A cable trunk, 36 mm across, rises through the middle of a robot's swing joint and twists by ±180° as the robot turns. It is clamped 815 mm apart, well above and below the joint. We need something that lets it twist over that whole length without rubbing on iron.

The way through is a steel tube of 124 mm bore, whose upper end is the datum. That end is about 135 across outside. The tube is 206 long, and a hole of about the same bore in the cast base follows straight on. It flares out toward its lower end, 246 below the datum. Tube and base stand still; the trunk moves. The robot's frame turns round the tube's upper end, in a hole 148 across whose top edge is 10 above the datum. Higher up, the arm's spring balancer lies across the way, at most about 210 above the datum wherever the arm stands.

The part has to stay put by itself and come out upward. The air is dry and dusty, with a trace of oil, and the robot works two shifts a day. We build 600 a year.

If the trunk catches anywhere, the twist gathers in a short piece of it. So the liner is acetal, which is slippery without grease and wears slowly, in one smooth length from above the tube to below the hole in the base.

It is turned from tube stock, whose 100 mm bore stays as it is. Only the mouths are worked inside, to radii of 14 mm at the top and 8 at the bottom, because the cables bend over them. It reaches 270 mm down, 24 past the end of the iron hole, so the trunk never meets that edge.

Only the top 40 mm are a press fit, 0.1 mm over on the radius. Below, the outside is 120 mm, 2 mm clear all round, so the liner slides in easily and a small step between tube and base does no harm. A rim 134 across and 8 high rests on the tube's end, 7 mm clear of the frame all round and 2 below its top. It gives no hold for pulling, as it is narrower than the tube's end, and the press fit takes about 3 kN to draw when new. At 278 long the liner can't come out under the balancer either, so that is taken off first, with the arm upright and propped, and a spacer holding the balancer's rod out against 34 kN of spring. Then the liner is drawn from below: with the trunk out, a steel bar 118 long and 30 wide goes down the bore end first, is turned across the liner's lower end, and is pulled up by a screw from a raised bridge on the frame.

The model, in CadQuery:

```python
"""Cable liner."""

import cadquery as cq

CABLE_BORE = 62

LINER_LONG, LINER_SEAT, LINER_BORE, LINER_RIM = 270, 40, 50, 8
CABLE_LINER = [
    (LINER_BORE, -LINER_LONG),
    (CABLE_BORE - 2, -LINER_LONG),
    (CABLE_BORE - 2, -LINER_SEAT - 6),
    (CABLE_BORE + 0.1, -LINER_SEAT),
    (CABLE_BORE + 0.1, 0),
    (CABLE_BORE + 5, 0),
    (CABLE_BORE + 5, LINER_RIM),
    (LINER_BORE, LINER_RIM),
]

INNER = cq.selectors.RadiusNthSelector(0)
OUTER = cq.selectors.RadiusNthSelector(-1)

result = (
    cq.Workplane("XZ")
    .polyline(CABLE_LINER)
    .close()
    .revolve(360, (0, 0, 0), (0, 1, 0))
    .faces("<Z").edges(INNER).fillet(8)
    .faces("<Z").edges(OUTER).fillet(1)
    .faces(">Z").edges(OUTER).fillet(2)
    .faces(">Z").edges(INNER).fillet(14)
)
```
